The part closes the front of a quadcopter between two upright brackets and takes the scrapes there. It also has a job in assembly: it keeps a loose spacer in line until an axle is pushed through. Datum: the tilt axis, x forward, z up; y = 0 midway between the brackets; mm.
- Brackets: 4 thick, inner faces at y = ±6. Their front edges run from (-9.2, -31) by (5.2, -19.4) and (6.5, -9) to the axis's height at about x = 7.5.
- Each bracket has a 3 mm hole at (-1.4, -9).
- The spacer is 7 in diameter and 13 long, on the axis.
- A 1.8 mm lead rises between the brackets, as far forward as x = -5.5.
- The brackets stand on a plate, whose top is at z = -31 and whose front edge is at x = -9.
- The brackets are brought together from both sides.
- No screws are to be added. 300 a year, outdoors.

With no screws allowed, the brackets themselves must hold the bumper. It has a peg of 2.7 mm on each side, 2.5 mm deep in the bracket's hole, with a chamfered tip. Closing the brackets traps it.

A face 16.8 mm wide laps the front edges of both brackets, so that a scrape meets nylon first. Behind it a core 10.6 mm wide fills the gap between the brackets with 0.7 mm to spare on each side. The core is cut away at the back, which leaves the lead its way up.

At the top the core ends in a ring with an 8 mm bore. The spacer lies in it with 0.5 mm all round: close enough for the axle to find it, and free once the axle is in.

Face, core, ring and pegs in one piece suit powder printing in PA12, which needs no supports and no tool.

CAD program (CadQuery, mm):

```python
"""Nose bumper. X is forward and Z up, as in the brief, but the tilt axis lies at X = 112, Z = 39."""

import cadquery as cq

SHEET_T = 2.5
BRACKET_T = 4
FOOT_H = 5.5
BAY_Z = FOOT_H + SHEET_T
PRINT_PLAY = 0.3
PIVOT_X = 112
PIVOT_Z = 39
SEAT_LIP = 0.5
LEAD_IN = 0.3
SPACER_D = 7
BRACKET_IN = 6
BRACKET_OUT = BRACKET_IN + BRACKET_T
BUMPER_PEG, PEG_D = (110.6, 30), 3


def outline(corners):
    """A face through corners (x, y) or (x, y, radius)."""
    points = [c[:2] for c in corners]
    face = cq.Sketch().polygon(points + points[:1])
    for x, y, *radius in corners:
        if radius:
            face = face.vertices(cq.selectors.NearestToPointSelector((x, y, 0))).fillet(radius[0]).reset()
    return face


def side_plane(half_width):
    """The XZ workplane on the +Y side of a body that is centred on Y = 0."""
    return cq.Workplane("XZ", origin=(0, half_width, 0))


BRACKET_LOBE = 7.5
BRACKET_EDGE = [(102.8, BAY_Z), (117.2, 19.6, 10), (PIVOT_X + BRACKET_LOBE - 1, 30, 20)]


def make_nose_bumper():
    skin = [(104.2, BAY_Z + 0.1), (118.6, 19, 11), (PIVOT_X + BRACKET_LOBE + 0.5, 30, 20), (PIVOT_X + BRACKET_LOBE + 1.6, PIVOT_Z)]

    # the face, which laps the brackets' edges
    face_w = BRACKET_OUT - 1.6
    face = (
        side_plane(face_w)
        .placeSketch(outline(skin + [(PIVOT_X, PIVOT_Z), (102, BAY_Z + 0.1)]))
        .extrude(2 * face_w)
    )
    brackets = (
        side_plane(BRACKET_OUT)
        .placeSketch(outline([(100, BAY_Z), *[(x + 0.1, *rest) for x, *rest in BRACKET_EDGE], (PIVOT_X + BRACKET_LOBE + 0.45, PIVOT_Z + 1), (100, PIVOT_Z + 1)]))
        .extrude(2 * BRACKET_OUT)
    )

    # the core, whose ring holds the bearing spacer until the axle goes in
    core_w = BRACKET_IN - SEAT_LIP - 0.2
    core = (
        side_plane(core_w)
        .placeSketch(outline([(101.5, BAY_Z + 0.1), *skin, (107.5, PIVOT_Z), (107.5, 24, 2), (113, 21, 2)]))
        .extrude(2 * core_w)
        .moveTo(PIVOT_X, PIVOT_Z)
        .circle(BRACKET_LOBE - 1)
        .extrude(2 * core_w)
        .moveTo(PIVOT_X, PIVOT_Z)
        .circle(SPACER_D / 2 + 0.5)
        .cutThruAll()
    )

    peg_l = 2 * BRACKET_IN + 5
    pegs = (
        side_plane(peg_l / 2)
        .moveTo(*BUMPER_PEG)
        .circle((PEG_D - PRINT_PLAY) / 2)
        .extrude(peg_l)
        .edges("%CIRCLE")  # a lead-in on both pegs
        .chamfer(LEAD_IN)
    )
    return face.cut(brackets).union(core).union(pegs)


result = make_nose_bumper()
```
